- Side wall of the box-shaped centre frame under a tracked demolition machine; 300 a year.
- Datum: machine centre at ground level, x along the tracks, y across, z up.
- It closes the gap between two end walls, whose inner faces stand at x = ±225.
- Above it lies the top plate, underside at z = 375.
- The frame's floor plate ends at y = 142, with its underside at z = 83. An 8 mm belly plate is screwed under the floor, and its edge needs cover from rubble.
- Outward there is room to y = 195, where the track frame begins, but from z = 318 to 366 only to y = 160, where the upper run of the rubber track passes.
- Load: about 10 kN of vertical shear, half of what one end of the machine carries at full reach.
- Hose ports stand round the centre, within 70 mm of it in x and from z = 190 to 270. With the track frames off, a fitter's hand must reach them from the side.
- An 11 mm hose runs from the ports to the track tensioner on each side, and crosses the wall at x = -120, z = 183.
- Mud, water and knocks.

This wall has to carry shear and let a hand in. It is a flat rectangle, 450 x 300 mm, laser cut from 8 mm S355, which welds readily to the plates round it. It fills the space between the end walls exactly. Its lower edge is at z = 75, flush with the underside of the belly plate, so that plate's edge is covered.

Two 130 mm holes, centred at x = ±100 and z = 225, open the way to the ports from both sides of the centre. One big opening would do the same but would cut the wall's middle away. As it is, 70 mm of plate stays between the holes and 85 mm above and below them. The tensioner's hose goes out through one of them, about 13 mm clear of its edge.

The weakest upright section is through a hole: 10 kN on 170 x 8 mm is about 7 MPa. The thickness is there for welding and knocks, not for strength.

The part in build123d (millimetres):

```python
"""Frame side, drawn lying flat: x runs along the tracks, y is the height above ground, and z is the thickness."""

from build123d import *

FRAME_END = 250
FRAME_WALL = 25
FRAME_FLOOR = 75
FRAME_TOP = 375
PLATE_T = 8
CUT = Mode.SUBTRACT


def block(x0, x1, y0, y1, z0, z1, mode=Mode.ADD):
    with Locations(((x0 + x1) / 2, (y0 + y1) / 2, (z0 + z1) / 2)):
        Box(abs(x1 - x0), abs(y1 - y0), abs(z1 - z0), mode=mode)


def rounds(d, axis, start, end, points=((0, 0),), mode=Mode.ADD):
    """Round bosses along an axis; the points give the other two coordinates, in the order x, y, z."""
    k, turn = "xyz".index(axis), {"x": (0, 90, 0), "y": (90, 0, 0), "z": (0, 0, 0)}[axis]
    with Locations(*[(*p[:k], (start + end) / 2, *p[k:2]) for p in points]):
        Cylinder(d / 2, abs(end - start), rotation=turn, mode=mode)


def holes(d, axis, start, end, points=((0, 0),)):
    rounds(d, axis, start, end, points, CUT)


with BuildPart() as wall:
    block(FRAME_WALL - FRAME_END, FRAME_END - FRAME_WALL, FRAME_FLOOR, FRAME_TOP, 0, PLATE_T)
    holes(130, "z", 0, PLATE_T, [(-100, 225), (100, 225)])  # hand holes

result = wall.part
```
